Design one half of the beam that ties the tops of two rack uprights together and adjusts in width. Measure x from the rack's middle, z down from the uprights' top ends and y outward from their front faces. The upright spans x 225.5 to 291.5 and has 9 mm holes for M8 screws at (x, z) = (276.5, 17) and (235.5, 40), and 8.4 mm locating holes at (276.5, 40) and (235.5, 17). The other half slides along the front of this one and reaches across to x = 112. It has 7 mm holes for M6 screws, put in from the front, at x = ±25.4 and ±76.2, z = 15 and 41, and 9.6 mm square accessory holes between them at z = 28 that must stay usable. It moves out by 50.8 or 101.6 mm. Equipment starts at z = 53. The corner carries 123 N m in the plane of the faces, and a wall brace needs an M10 bolt near the upright. Indoors; 4,000 a year.

The beam must stay shallower than 53 mm yet resist bending in the plane of the uprights' faces, so I fold an angle, 50 x 50 mm, from 2 mm S235. The web lies on the uprights; the lip points outward, where a brace can reach its 20 x 11 mm slot. The outer corner of the lip is chamfered 15 mm.

The half runs from x = -112 to 291.5, so the overlap is 224 mm: four columns of screws at the narrowest setting, three and two at the wider ones. This half lies behind, so it takes the clinch nuts, in 8.7 mm holes. Six square holes continue the accessory row at 50.8 mm pitch.

Two M8 screws 47 mm apart hold about 110 N m by friction. Two 8 mm pegs, half-sheared 1.2 mm out of the web, enter the locating holes, take the rest and square the frame. Turret punching and one fold suit 4,000 a year without a dedicated die; then it is powder coated.

The part in CadQuery (millimetres):

```python
"""Top beam outer."""

import cadquery as cq

T = 2
R = 2  # inside radius of the bends
BEND = R + T  # what a bend takes of each leg
M8_CLEAR = 9
CLINCH_M6 = 8.7  # holes for self-clinching nuts
PEG_D = 8
PEG_H = 1.2
SQUARE = 9.6  # 9.5 once coated
OPENING = 451
POST_FACE = 66  # reaches in to the 19 inch opening
HALF_W = OPENING / 2 + POST_FACE
BEAM_H, BEAM_FLANGE = 50, 50
LAP = 224
BEAM_PITCH, BEAM_SQUARES = 50.8, 6  # square holes in each half
BEAM_ROW = 28  # square holes, from the upright's end
ROW_GAP = 13  # screws each side of them; clear of the bend
LAP_XS = [(i - 1.5) * BEAM_PITCH for i in range(4)]
LAP_HOLES = [(x, BEAM_ROW + side * ROW_GAP) for x in LAP_XS for side in (-1, 1)]
CORNER_XS, CORNER_ZS = (HALF_W - 15, OPENING / 2 + 10), (17, 40)  # from the rack's middle, and from the upright's end
CORNER_HOLES = list(zip(CORNER_XS, CORNER_ZS))  # two M8 screws on one diagonal
CORNER_PEGS = list(zip(CORNER_XS, CORNER_ZS[::-1]))  # two pegs on the other set the frame square and keep it so
LIP_CHAMFER = 15
BRACE_SLOT, BRACE_AT = (20, 11), (258, 29)  # for an M10 wall brace

squares = [(LAP_XS[0] + i * BEAM_PITCH, BEAM_ROW) for i in range(BEAM_SQUARES)]

beam = (
    cq.Workplane("YZ", origin=(-LAP / 2, 0, 0))
    .moveTo(0, BEAM_H)
    .lineTo(0, BEND)
    .tangentArcPoint((BEND, -BEND))
    .lineTo(BEAM_FLANGE, 0)
    .lineTo(BEAM_FLANGE, T)
    .lineTo(BEND, T)
    .tangentArcPoint((-R, R))
    .lineTo(T, BEAM_H)
    .close()
    .extrude(LAP / 2 + HALF_W)
    .edges("|Z").edges(">Y").edges(">X")
    .chamfer(LIP_CHAMFER)
)

web_holes = (
    cq.Workplane("XZ")
    .pushPoints(squares).rect(SQUARE, SQUARE)
    .pushPoints(LAP_HOLES).circle(CLINCH_M6 / 2)
    .pushPoints(CORNER_HOLES).circle(M8_CLEAR / 2)
    .extrude(-T)
)
brace_slot = cq.Workplane("XY").center(*BRACE_AT).slot2D(*BRACE_SLOT, angle=90).extrude(T)
beam = beam.cut(web_holes).cut(brace_slot)

# pegs pressed out of the web, hollow behind
peg_points = cq.Workplane("XZ", origin=(0, T, 0)).pushPoints(CORNER_PEGS)
pegs = peg_points.circle(PEG_D / 2).extrude(T + PEG_H)
hollows = (
    cq.Workplane("XZ", origin=(0, T, 0))
    .pushPoints(CORNER_PEGS)
    .circle(PEG_D / 2)
    .extrude(PEG_H)
)

result = beam.union(pegs).cut(hollows)
```
